Eighty of these a year drive and guide the rubber tracks of a small robot. The track is 38 wide, with round teeth of 3 mm radius at 10 mm pitch. Its cord lies 1 mm outside the pulley's surface, and a guide rib 6 wide and 5 deep runs down the middle. The pulley needs 50 teeth. It bolts to a hub with a 45.9 spigot, 4 long, and four M5 threads on a 64 circle; the hub's flange touches the pulley's outer side. On the inner side a fixed block and its screws reach 13 mm into the pulley, up to 58 from the axis. A 4 mm hex key must reach those screws from outside, at 46 to 48 from the axis. Peak torque to the track is 14 Nm. Mud, grit and frost.

Fifty teeth at 10 mm make a pitch diameter of 159.2, so the surface is 157.2. I turn it from acetal rod, which runs against wet rubber without rusting. The pull is only 14 / 0.0796 = 176 N, shared by some 25 teeth.

The fixed block needs a hollow pulley: 138 mm bore, 32 deep, with a 6 mm web at the outer side. Fifty grooves of 3.2 mm radius are milled across the rim. A groove 8 wide, down to 145, leaves the rib 1 mm each side and 3.5 mm of rim beneath.

Eight 22 mm windows on a 106 circle let the key through when the pulley is turned to suit. The four screw holes are 8 mm, for pressed-in steel sleeves as long as the web is thick. They take the screws' clamp, under which bare acetal would creep and let go.

CAD program (CadQuery, mm):

```python
"""Pulley."""

import cadquery as cq

LEAD_IN = 0.5
PULLEY_PCD = 64
LIMITER_HOLE = 8
TRACK_W = 38
PULLEY_TEETH, PULLEY_D, PULLEY_WEB, GROOVE_R, GUIDE_W, GUIDE_D = 50, 157.2, 6, 3.2, 8, 145
PULLEY_BORE, PULLEY_HOLES = (138, 46), (106, 8, 22)


def holes(pcd, count, d, depth, start=0):
    """Cutters on a bolt circle, down from the top face."""
    return (
        cq.Workplane("XY", origin=(0, 0, TRACK_W))
        .polarArray(pcd / 2, start, 360, count)
        .circle(d / 2)
        .extrude(-depth)
    )


outer, guide = PULLEY_D / 2, GUIDE_D / 2
rim, bore = PULLEY_BORE[0] / 2, PULLEY_BORE[1] / 2
web_z = TRACK_W - PULLEY_WEB
guide_z = (TRACK_W - GUIDE_W) / 2

# (radius, z) around the turned half section, with a lead-in on each edge that stands out
half_section = [
    (outer - LEAD_IN, 0),
    (outer, LEAD_IN),
    (outer, guide_z),
    (guide, guide_z),
    (guide, guide_z + GUIDE_W),
    (outer, guide_z + GUIDE_W),
    (outer, TRACK_W - LEAD_IN),
    (outer - LEAD_IN, TRACK_W),
    (bore + LEAD_IN, TRACK_W),
    (bore, TRACK_W - LEAD_IN),
    (bore, web_z + LEAD_IN),
    (bore + LEAD_IN, web_z),
    (rim, web_z),
    (rim, LEAD_IN),
    (rim + LEAD_IN, 0),
]

result = (
    cq.Workplane("XZ")
    .polyline(half_section)
    .close()
    .revolve(360, (0, 0), (0, 1))
    .cut(holes(PULLEY_D, PULLEY_TEETH, 2 * GROOVE_R, TRACK_W, start=90))
    .cut(holes(*PULLEY_HOLES, PULLEY_WEB))
    .cut(holes(PULLEY_PCD, 4, LIMITER_HOLE, PULLEY_WEB, start=45))
)
```
